When the handles of a pipe cutter are pulled wide apart, a pair of folding links lifts the blade. This is the link on the handle side. Datum: its foot pin, in mm, in the handle's frame, x towards the tail, y up.

- Foot pin 4.0 diameter, fixed between two ears 3.0 apart.
- Knee pin 3.9 diameter, 43.3 from the foot, between two outer strips 2.5 apart.
- It swings freely from 5° to 107° above x. At 107° it must stop against an upright rib face at x = 5.1, reaching from y = -11.1 to -5.5, and then act as one with the handle.
- Load at the stop: 124 N at the knee, square to the link.
- Wet and gritty; 100,000 a year.

The link is loose for most of its swing and a cantilever at the end of it, so it needs a tail beyond the foot pin. The tail tapers by 19° on each side, and at 107° one flank lies flat on the rib instead of digging a corner into it.

A strip 2 mm thick leaves 0.5 mm a side between the ears and 0.25 mm a side at the knee. At the foot the moment is 124 × 43.3 = 5,400 N mm. A 9 mm width, less the 4.1 mm hole, has a section modulus of 24.5 mm³, which gives 220 MPa. Steel C45 hardened to 46 HRC leaves a margin for rougher pulls.

It is pierced and blanked flat, then tumbled and blackened. The outline is the same on both sides of its centre line, so the link fits either face up.

The part in FreeCAD (millimetres):

```python
"""Lower link, drawn with its foot pin at the origin and its knee along x.

LINK_FOOT and KNEE are measured from the handle's pivot; only the distance between them is used."""

import FreeCAD as App
import Part
from FreeCAD import Vector
from math import dist

LINK_FOOT = (39, 7.5)
KNEE = (72.5, 35)
LINK_PIN = 4
PLAY = 0.1  # of a pin in its holes
LINK_WIDTH = 9
LOWER_LINK = 2
LINK_TAIL = [(-3.5, 4.5, 8), (-10.7, 2, 1.2)]  # its flank lies flat on the rib

LOWER_LENGTH = dist(LINK_FOOT, KNEE)

length = LOWER_LENGTH
thickness = LOWER_LINK
r = LINK_WIDTH / 2
(shoulder_x, shoulder_y, shoulder_radius), (end_x, end_y, end_radius) = LINK_TAIL

side = [(length + r, r), (shoulder_x, shoulder_y), (end_x, end_y)]
outline = side + [(x, -y) for x, y in side[::-1]]


def fillet_corners(solid, x, radius):
    """Fillet the upright edges that stand at x."""
    edges = [
        e
        for e in solid.Edges
        if all(abs(v.X - x) < 0.01 for v in e.Vertexes)
        and abs(e.Vertexes[0].Z - e.Vertexes[-1].Z) > 0.01
    ]
    return solid.makeFillet(radius, edges)


points = [Vector(x, y, 0) for x, y in outline]
link = Part.Face(Part.makePolygon(points + points[:1])).extrude(Vector(0, 0, thickness))
link = fillet_corners(link, shoulder_x, shoulder_radius)
link = fillet_corners(link, end_x, end_radius)
link = fillet_corners(link, length + r, r - 0.05)

for x in (0, length):
    link = link.cut(Part.makeCylinder((LINK_PIN + PLAY) / 2, thickness + 2, Vector(x, 0, -1)))

result = link
Part.show(result)
```
